We need the clear, sticky sheet that seals a PCR plate by hand, two million a year. Measured from the plate's centre, the well rims reach 53.75 mm lengthways and 35.75 mm sideways, and the plate top ends at 61.25 and 40.25 mm. All rims must stay covered with the sheet 2 mm off in either direction. Two dry grip strips lie on the sticky side, from 61 to 70.5 mm from the centre at each end, and are cut to whatever width the sheet has. The sheet carries them while it is laid under 5 N of even tension. Then they must come away by hand with less than 5 N, leaving nothing beyond the plate top. It sees −70 °C in storage and a lid at 110 °C, is read through optically, and may be 0.15 mm thick.

The grips set the length at 141 mm. Sideways, the rims plus 2 mm ask for at least 75.5 mm and the plate top allows 80.5 mm, so the width is 77 mm.

Clear polyester, 0.05 mm thick, bears the lid. With 0.05 mm of silicone adhesive, which stays soft in the cold, the sheet is 0.10 mm thick. Film and adhesive are one coated web, die-cut with square corners so that neighbouring sheets share an edge.

The ends tear off along two perforated lines 116 mm apart. These lie 4.25 mm outside the rims, 3.25 mm inside the plate top and 3 mm clear of the grips. Each line has 31 cuts of 2.2 mm and 30 bridges of 0.3 mm. A bridge breaks at 0.3 × 0.05 × 200 MPa = 3 N when torn singly from a corner, but carries only 0.17 N when all share 5 N. The outermost cuts run through the edges and start the tear.

The model, in build123d:

```python
"""Face film. Film and adhesive are one coated web."""

from build123d import *

LENGTH = 141
WIDTH = 77
FILM = 0.05  # clear polyester
ADHESIVE = 0.05  # low-tack coat on the film's top that seals on the rims
BOND = FILM + ADHESIVE  # height of the adhesive face
CUT = 0.05  # a knife leaves a closed slit and no slug; this is the narrowest cut of the shop's dies
TEAR_SPAN = 116
PERFORATIONS = 31  # cuts in each line; the outer two run out through the edges and start the tear
PERFORATION_PITCH = 2.5
BRIDGE = 0.3  # each breaks at about 3 N


def tear_line(x):
    with BuildSketch() as cuts:
        with Locations((x, 0)), GridLocations(0, PERFORATION_PITCH, 1, PERFORATIONS):
            Rectangle(CUT, PERFORATION_PITCH - BRIDGE)
    return cuts.sketch


with BuildPart() as film:
    with BuildSketch():
        Rectangle(LENGTH, WIDTH)
        add([tear_line(-TEAR_SPAN / 2), tear_line(TEAR_SPAN / 2)], mode=Mode.SUBTRACT)
    extrude(amount=BOND)

result = film.part
```
